Design the work table of a dispensing robot's front-to-back axis. Customers bolt fixtures of up to 140 × 170 mm to it, 140 along the travel, with M4 screws on a 20 mm grid. Fixture and work weigh up to 10 kg.

Datum: the table's middle, level with the tops of the two cheeks that carry it. The cheeks are 100 long and 10 thick, with centre lines 64.5 to each side. Each has M4 threads at ±40 along the travel. One also has two 4 mm dowels at ±20, standing 4.5 proud. Between the cheeks a fixed cover lies 5 below the datum. The needles come down to 7 above the datum and must be able to touch flat work. A second table runs alongside, its middle 256 away.

Drips get scraped off, and fixtures are changed often. We need 600 a year.

The needles stop 7 above the cheeks, so the work surface has to be at least that high. I make the plate 8 thick, milled from 6061, and the tips can reach 1 below its surface.

It measures 160 × 196, which leaves 10 and 13 round the largest fixture and 60 to the next table. An 8 × 10 grid of M4 threads at 20 pitch goes right through, so chips and glue can be pushed out below, except where the rows at ±70 partly overlap the cheeks. Each thread is 8 long, twice its diameter. Fixture screws must go no deeper than that: over the cheeks a longer one strikes their tops, and between them one that stands out by more than 5 scrapes the cover.

Four counterbored screws hold it to the cheeks. Their heads lie 0.5 under the surface and 3.5 of metal remains beneath them. They fall between the grid holes, as do the two 4.04 dowel holes that bring the table back to its place after removal.

With 98 N in the middle of the 129 span, the plate sags about 0.01 mm, allowing for a row of holes.

The part in CadQuery (millimetres):

```python
"""Table."""

import cadquery as cq


def pm(*sizes):
    """Each size to both sides of the middle."""
    return [side * size for size in sizes for side in (-1, 1)]


def grid(first, second):
    return [(a, b) for a in first for b in second]


def row(count, pitch, middle=0):
    return [middle + pitch * (n - (count - 1) / 2) for n in range(count)]


CLEAR = {2.5: 2.9, 3: 3.4, 4: 4.5, 5: 5.5, 6: 6.6, 8: 9}
SINK = {3: 6, 4: 7.5, 5: 9}  # counterbores
DOWEL_D = 4
SLIP = 0.04
CHEEK_V = 59.5
CHEEK = (100, 10, 33)
TABLE, TABLE_R, TABLE_GRID, TABLE_SCREWS = (160, 196, 8), 4, grid(row(8, 20), row(10, 20)), pm(40)
TABLE_V = CHEEK_V + CHEEK[1] / 2
TABLE_DOWELS = pm(20)  # along the travel; both stand in the cheek at +Y

length, width, thick = TABLE
table = (
    cq.Workplane("XY")
    .box(length, width, thick, centered=(True, True, False))
    .edges("|Z")
    .fillet(TABLE_R)
    .faces(">Z")
    .workplane(origin=(0, 0, thick))
    .pushPoints(TABLE_GRID)
    .hole(4)
    .pushPoints(grid(TABLE_SCREWS, pm(TABLE_V)))
    .cboreHole(CLEAR[4], SINK[4], 4.5)
    .pushPoints(grid(TABLE_DOWELS, [TABLE_V]))
    .hole(DOWEL_D + SLIP)
)

result = table
```
